A pipette's volume readout has stacked drums on a common stem. Design the drum that is used twice, for units and tens. Each full turn of one drum must move the next by a tenth, and between carries the next must stand still.

Take the drum's underside as zero. The stem, 7.8 to 8.0 mm across, turns inside the drum. Pinions of module 0.6 with eight teeth stand 8.4 mm from the stem's axis. The lower one drives this drum; its top is at -0.1 mm, and a gate stub up to 0.5 mm high may stand on that face, 6.6 mm or more from the stem's axis. The upper one is driven; it starts at 3.1 mm, with only every second tooth present up to 4.2 mm and all eight above. The next drum's underside is at 6.3 mm, and the drum below reaches up to -1.3 mm.

The surrounding frame is 15.8 mm across inside. Loads are finger-light; the parts see steam at 121 °C. We need 10,000 a year.

A tenth of a turn through an eight-tooth pinion suggests a 20-tooth gear: two carry teeth move the pinion a quarter turn, and two of twenty teeth are a tenth. At module 0.6 the centres come out at 0.6 x 28 / 2 = 8.4 mm, as given.

The gear sits under the drum, from -1.25 mm to zero. On top are the two carry teeth, up to 5 mm, and beside them a locking disc of 12.8 mm from 3 to 4 mm. The pinion's long teeth ride on this disc and cannot turn until its notch comes round with the carry teeth.

The drum is 14.8 mm across and 3 mm high, with ten ticks. A relief 0.5 mm deep in its underside, outside 12.9 mm, passes over the pinion's gate stub. The 8.12 mm bore runs free on the stem and flares at the top as a lead-in.

I mould it in PVDF, which runs dry and bears steam. All teeth lie along the mould's pull.

CAD program (CadQuery, mm):

```python
"""Counter ring."""

from math import acos, cos, pi, radians, sin, tan
import cadquery as cq

VESTIGE = 0.5  # the most that a trimmed gate stands proud
MODULE = 0.6
RING_TEETH = 20
RING_PITCH = 6.3
DRUM_D = 14.8
DRUM_H = 3


def turned(*points):
    """A body of revolution about z from (radius, height) corners."""
    return cq.Workplane("XZ").polyline(points).close().revolve(360, (0, 0, 0), (0, 1, 0))


def tooth(teeth, tip, height, backlash=0.16):
    """One involute tooth along +x."""
    base, root = MODULE * teeth / 2 * cos(radians(20)), MODULE * (teeth / 2 - 1.25)

    def flank(r, side=1):
        roll = acos(min(base / r, 1))
        half = (pi / 2 - backlash / MODULE) / teeth + tan(radians(20)) - radians(20) - tan(roll) + roll
        return r * cos(half), side * r * sin(half)

    middle = (base + tip) / 2
    return (
        cq.Workplane("XY")
        .moveTo(*flank(root - 0.2))
        .lineTo(*flank(base))
        .threePointArc(flank(middle), flank(tip))
        .lineTo(*flank(tip, -1))
        .threePointArc(flank(middle, -1), flank(base, -1))
        .lineTo(*flank(root - 0.2, -1))
        .close()
        .extrude(height)
    )


def gear(tip, height, angles):
    """A root disc with a tooth at each of the angles."""
    body = cq.Workplane("XY").circle(MODULE * (RING_TEETH / 2 - 1.25)).extrude(height)
    one = tooth(RING_TEETH, tip, height)
    for angle in angles:
        body = body.union(one.rotate((0, 0, 0), (0, 0, 1), angle))
    return body


def counter_ring(ticks):
    """A drum with its ticks, a locking disc, and two carry teeth beside the disc's notch."""
    tip, step = 6.4, 360 / RING_TEETH
    top = cq.Workplane("XY", origin=(0, 0, DRUM_H))
    drum = (
        cq.Workplane("XY")
        .circle(DRUM_D / 2)
        .extrude(DRUM_H)
        .cut(top.polarArray(DRUM_D / 2, 0, 360, ticks).box(0.4, 0.4, 2))
    )
    notch = (
        cq.Workplane("XY", origin=(0, 0, DRUM_H))
        .polyline([(0, 0), *[(-9 * cos(radians(a * step)), -9 * sin(radians(a * step))) for a in (0.5, 1.5)]])
        .close()
        .extrude(1)
    )
    disc = cq.Workplane("XY", origin=(0, 0, DRUM_H)).circle(tip).extrude(1).cut(notch)
    carry = gear(tip - 0.02, 2, [180 + a * step for a in (0.5, 1.5)]).translate((0, 0, DRUM_H))
    return drum.union(disc).union(carry)


def drum_bore():
    """With a lead-in for the stem at the top."""
    return turned((0, -2), (4.06, -2), (4.06, DRUM_H + 1.4), (4.5, DRUM_H + 2), (0, DRUM_H + 2))


def make_counter_ring():
    pinion = gear(6.4, DRUM_H + 2.05 - RING_PITCH, [(i + 0.5) * 360 / RING_TEETH for i in range(RING_TEETH)])
    # a relief that passes over the pinion's gate
    relief = cq.Workplane("XY").circle(DRUM_D / 2).circle(6.45).extrude(VESTIGE)
    return counter_ring(10).union(pinion).cut(relief).cut(drum_bore())


result = make_counter_ring()
```
